Three servo hatches on each drone screw to the underside of thin-skinned surfaces. Behind each opening the skin needs something that holds screws: 450 a year, one design for all three places.

The datum is the servo's shaft, with lengths fore and aft of it. The skin is 0.4 or 0.6 thick and flat here. Its opening is 56 wide, from 40 ahead to 20 behind. Four 2.2 x 9.5 tapping screws pass the 2 mm hatch at 35 either side, 32 ahead and 12 behind. They are undone whenever a servo is changed.

Ribs stand 44.5 either side, and other structure begins 50 ahead and 28 behind. The servo, whose body fills the opening, pushes with 82 N at stall; the hatch passes this on through its screws and, if they slip, through ribs that stand in the opening.

Skin this thin can't hold a thread, so a 6 mm plywood frame is bonded behind it. After hatch and skin, at least 6.9 mm of each screw is left, enough to use the frame's full thickness.

The outside is 88.8 x 72. It fits between the ribs with 0.1 mm a side, so it finds its own place across the span and stiffens the skin from rib to rib. The side bars are 16.4 wide, which leaves wood all round the 1.7 mm pilot holes. The end bars are 6 wide and stay clear of the structure ahead and behind.

The inner edge matches the skin's opening. If the screws slip at servo stall, the hatch's ribs bear on it with 82 N over some 330 mm², 0.25 MPa. Laser cutting suits a flat ring, and the pilots are drilled.

The part in build123d (millimetres):

```python
"""Hatch frame."""

from build123d import *

CUT = Mode.SUBTRACT
BOND = 0.1
RIB = 3
PANEL_RIBS = (46, 170)
HATCH_FRAME = 6
HATCH_OPENING = (28, -40, 20)
HATCH_SCREWS = [(x, y) for x in (-35, 35) for y in (-32, 12)]
PILOT = 1.7


def pane(x, y, radius=0, mode=Mode.ADD):
    with Locations((sum(x) / 2, sum(y) / 2)):
        size = abs(x[1] - x[0]), abs(y[1] - y[0])
        RectangleRounded(*size, radius, mode=mode) if radius else Rectangle(*size, mode=mode)


def holes(d, *centres):
    with Locations(*centres):
        Circle(d / 2, mode=CUT)


half, front, rear = HATCH_OPENING
with BuildPart() as frame:
    with BuildSketch():
        pane((RIB / 2 + BOND - PANEL_RIBS[0], PANEL_RIBS[0] - RIB / 2 - BOND), (front - 6, rear + 6))
        pane((-half, half), (front, rear), mode=CUT)
        holes(PILOT, *HATCH_SCREWS)
    extrude(amount=HATCH_FRAME)

result = frame.part
```
